- Plain bearing for the two ends of a connecting rod. The same piece must serve both.
- Rod: steel, 29.6 mm thick, bored 48 mm at each end. At the lower pin only 0.2 mm is free beside each face of the rod.
- Pins: hardened and ground, 39.95 mm across. The running play should be 0.05 mm once the bush is in place.
- Motion: the lower pin turns right round at 120 rpm, the upper one swings 24° to each side.
- Load: 3.2 kN when cutting, 6.0 kN at the motor's peak torque in mid-stroke.
- Oil comes down a 6 mm way in the rod, which opens into each bore at mid-thickness. At the upper end it must also get past the bush, to go on to the lower one.
- Oil arrives in small shots, and the chamber is closed.
- Needed: 200 a year.

I design the bush for the harder of its two places, the crank pin that turns right round. There the surface slides at π × 0.04 × 120 / 60 = 0.25 m/s. CuSn12 bronze suits hardened pins and scanty oil, and the bush is turned from tube.

It is 29.6 mm long, flush with the rod. The outside is 48.06 mm, a press fit of 0.06 mm. Pressing closes the bore by about 0.05 mm, so I turn it to 40.05 mm and it ends at 40.00.

A groove round the outside, 5 mm wide and 1 mm deep, carries oil past the upper bush. It also lets the bush go in at any angle. Two 4 mm cross holes lead from there to a like groove in the bore. Between the grooves 2 mm of bronze remain. The bore's groove leaves 24.6 mm of bearing length, and 6.0 kN on 40 × 24.6 mm is 6.1 N/mm².

The part in build123d (millimetres):

```python
"""Rod bush."""

from build123d import *

X, Y, Z = Vector(1, 0, 0), Vector(0, 1, 0), Vector(0, 0, 1)


def about(middle, width):
    return (middle - width / 2, middle + width / 2)


PRESS = 0.06
BUSH_CLOSES = 0.05
RELIEF_W, RELIEF_DEPTH = 2, 0.3  # undercuts at turned and ground shoulders
OIL_HOLE = 4
OIL_GROOVE = 5
OIL_GROOVE_DEPTH = 1
PIN_D = 40
BUSH_D = 48
ROD_EYE = 70
ROD_Y = (820, 850)
ROD_FLOAT = 0.2
CUT = Mode.SUBTRACT
PLANES = {"x": (Plane.YZ, X), "y": (Plane.XZ, Y), "z": (Plane.XY, Z)}


def outline(*points, r=0):
    with BuildSketch() as sketch:
        with BuildLine():
            Polyline(*points, close=True)
        make_face()
        if r:
            fillet(sketch.vertices(), r)
    return sketch.sketch


def discs(d, *centres):
    with BuildSketch() as sketch:
        with Locations(*(centres or [(0, 0)])):
            Circle(d / 2)
    return sketch.sketch


def pad(sketch, axis, span, mode=Mode.ADD):
    """Extrudes a sketch over a span of an axis. The sketch lies in (y, z), (x, z) or (x, y)."""
    plane, way = PLANES[axis]
    extrude(sketch.moved(Pos(way * min(span)) * plane.location), amount=max(span) - min(span), dir=way, mode=mode)


def turned(*profile, mode=Mode.ADD):
    """Revolves a profile of (diameter, z) about z."""
    revolve(outline(*[(d / 2, z) for d, z in profile]).moved(Plane.XZ.location), Axis.Z, mode=mode)


def stepped(start, *steps, bore=0, lead=0.5, relief=False):
    """A turned piece from start through steps of (diameter, end), with a lead-in at both ends; relief undercuts its shoulders."""
    profile, z = [], start
    for d, end in steps:
        rise = d - profile[-1][0] if profile and relief else 0
        if rise > 1:
            profile[-1:] = undercut(d - rise, z, -1)[::-1]
        profile += [*(undercut(d, z, 1) if rise < -1 else [(d, z)]), (d, end)]
        z = end
    if lead:
        first, last = steps[0][0], steps[-1][0]
        profile = [(first - 2 * lead, start), (first, start + lead), *profile[1:-1], (last, z - lead), (last - 2 * lead, z)]
    turned((bore, start), *profile, (bore, z))


def undercut(d, shoulder, side):
    return [(d - 2 * RELIEF_DEPTH, shoulder), (d - 2 * RELIEF_DEPTH, shoulder + side * RELIEF_W), (d, shoulder + side * RELIEF_W)]


ROD_T = ROD_Y[1] - ROD_Y[0] - 2 * ROD_FLOAT

with BuildPart() as bush:
    stepped(0, (BUSH_D + PRESS, ROD_T), bore=PIN_D + BUSH_CLOSES)
    groove = about(ROD_T / 2, OIL_GROOVE)
    pad(discs(PIN_D + 2 * OIL_GROOVE_DEPTH), "z", groove, CUT)
    pad(discs(ROD_EYE) - discs(BUSH_D - 2 * OIL_GROOVE_DEPTH), "z", groove, CUT)
    pad(discs(OIL_HOLE, (0, ROD_T / 2)), "x", about(0, ROD_EYE), CUT)

result = bush.part
```
